- Housing for the operator's panel of a driverless vehicle, read and pressed by someone standing in front.
- It stands on a steel box tube, 70 deep, whose top is 730 above the floor.
- Datum: the tube's top, at the middle of its depth and of the housing's width. The tube has holes for M5 screws, from below, at 12 ahead and ±120 across, and a 20 mm cable hole between them.
- A panel, 300 x 116 x 3, closes the front. Its M3 screws are at ±143 and ±51 from its centre.
- Display and buttons reach 38 behind the panel's face, and their leads need another 20.
- A removable cover lies level with the tube's top, from 36 ahead, and slides off forward.
- Hands lean on it; indoor use.
- Quantity: 40 a year.

At 40 a year an injection mould is out of proportion, and a folded steel box would need welded corners and bosses. Printed from PA12 powder, the housing comes out as one hollow piece with its screw bosses, and is painted.

It is 320 wide, 115 deep at the foot and 138 high. The panel is only about 800 above the floor, so the front leans back 12 degrees to face someone looking down at it.

Ends and top are 4 thick, and the back grows from 3 at the floor to 4 where its curve begins. Floor and front are about 8, because they hold threaded inserts set in hot: M5 in the floor, M3 behind the panel. The front is open over 288 x 104, which leaves a rim for the panel to lie on, with a round boss at each corner screw. A 20 mm hole in the floor meets the tube's cable hole. The upper rear edge is rounded to 50 and the ends to 5, for hands.

The front 59 of the foot stands over the removable cover. A flat underside would leave no gap at the cover's rear edge, and a cover that sits slightly high would jam under it. So the underside is cut back by 2, from 30 ahead of the datum to the front; 6 of floor remains there, and the M5 inserts are not touched.

CAD program (build123d, mm):

```python
"""Console. X forward, Z up; the origin is on the tube's top at the foot's rear edge, 20 behind the brief's datum.
POST_X and CONSOLE_BACK are the places of the tube's middle and of that edge along the vehicle."""

from math import radians, tan
from build123d import *

POST_X = 685
CONSOLE_W = 320
CONSOLE_BACK = 665
CONSOLE_D = 115
CONSOLE_H = 138
CONSOLE_TILT = 12
CONSOLE_SCREWS = (-120, 120)
COVER_GAP = 2
COVER_GAP_X = POST_X + 30 - CONSOLE_BACK
PANEL_W = 300
PANEL_H = 116
PANEL_UP = 68
PANEL_SCREWS = [(x, y) for x in (-143, 143) for y in (-51, 51)]
UP = (Align.CENTER, Align.CENTER, Align.MIN)
CUT = Mode.SUBTRACT
PX = (1, 0, 0)
PY = (0, 1, 0)
PZ = (0, 0, 1)
NZ = (0, 0, -1)


def at(x=0, y=0, z=0, way=PZ, across=None):
    """A place whose Z points along way, and its X along across."""
    return Location(Plane((x, y, z), across or (PY if abs(way[0]) > 0.9 else PX), way))


def on(place, points, z=0, flip=False):
    """Points of a pattern as places on a piece, at height z; flip turns them upside down."""
    return [place * at(x, y, z, NZ if flip else PZ) for x, y in points]


def rod(d, z0, z1, places=((0, 0),), mode=Mode.ADD):
    with Locations(*places), Locations((0, 0, min(z0, z1))):
        Cylinder(d / 2, abs(z1 - z0), align=UP, mode=mode)


def holes(places, d, depth=None):
    """Through holes, or holes that go depth down from their places."""
    if depth:
        rod(d, -depth, 0, places, CUT)
    else:
        with Locations(*places):
            Hole(d / 2)


def outline(*corners):
    """A sketch through corners (x, y) or (x, y, radius)."""
    with BuildSketch() as sketch:
        points = [c[:2] for c in corners]
        area = sum(a[0] * b[1] - a[1] * b[0] for a, b in zip(points, points[1:] + points[:1]))
        Polygon(*(points if area > 0 else points[::-1]), align=None)
        for x, y, r in [c for c in corners if len(c) == 3]:
            fillet(sketch.vertices().sort_by_distance((x, y, 0))[0], r)
    return sketch.sketch


PANEL_AT = Pos(CONSOLE_D, 0, 0) * Rot(0, -CONSOLE_TILT, 0) * at(0, 0, PANEL_UP, PX)


def console_form(inset):
    lean = tan(radians(CONSOLE_TILT))
    top = CONSOLE_H - inset
    return Plane.XZ * outline(
        (inset, 2 * inset), (CONSOLE_D - 2 * inset * (1 + lean), 2 * inset), (CONSOLE_D - 2 * inset - top * lean, top, 12 - inset),
        (16 + inset, top, 50 - inset)
    )


with BuildPart() as part:
    extrude(console_form(0), CONSOLE_W / 2, both=True)
    fillet([e for e in part.edges() if abs(e.center().Y) > CONSOLE_W / 2 - 1 and e.center().Z > 1], 5)
    extrude(console_form(4), CONSOLE_W / 2 - 4, both=True, mode=CUT)
    with BuildSketch(PANEL_AT):
        RectangleRounded(PANEL_W - 12, PANEL_H - 12, 2)
        with Locations(*PANEL_SCREWS):
            Circle(6, mode=CUT)
    extrude(amount=-12, mode=CUT)
    holes(on(PANEL_AT, PANEL_SCREWS), 4, 7)
    floor_x = POST_X + 12 - CONSOLE_BACK
    holes([at(floor_x, y, 0, NZ) for y in CONSOLE_SCREWS], 6, 9)
    holes([at(floor_x, 0, 0, NZ)], 20, 9)
    # The removable cover slides out under the front of the foot
    with Locations((COVER_GAP_X, 0, 0)):
        Box(CONSOLE_D, 2 * CONSOLE_W, 2 * COVER_GAP, align=(Align.MIN, Align.CENTER, Align.CENTER), mode=CUT)

result = part.part
```
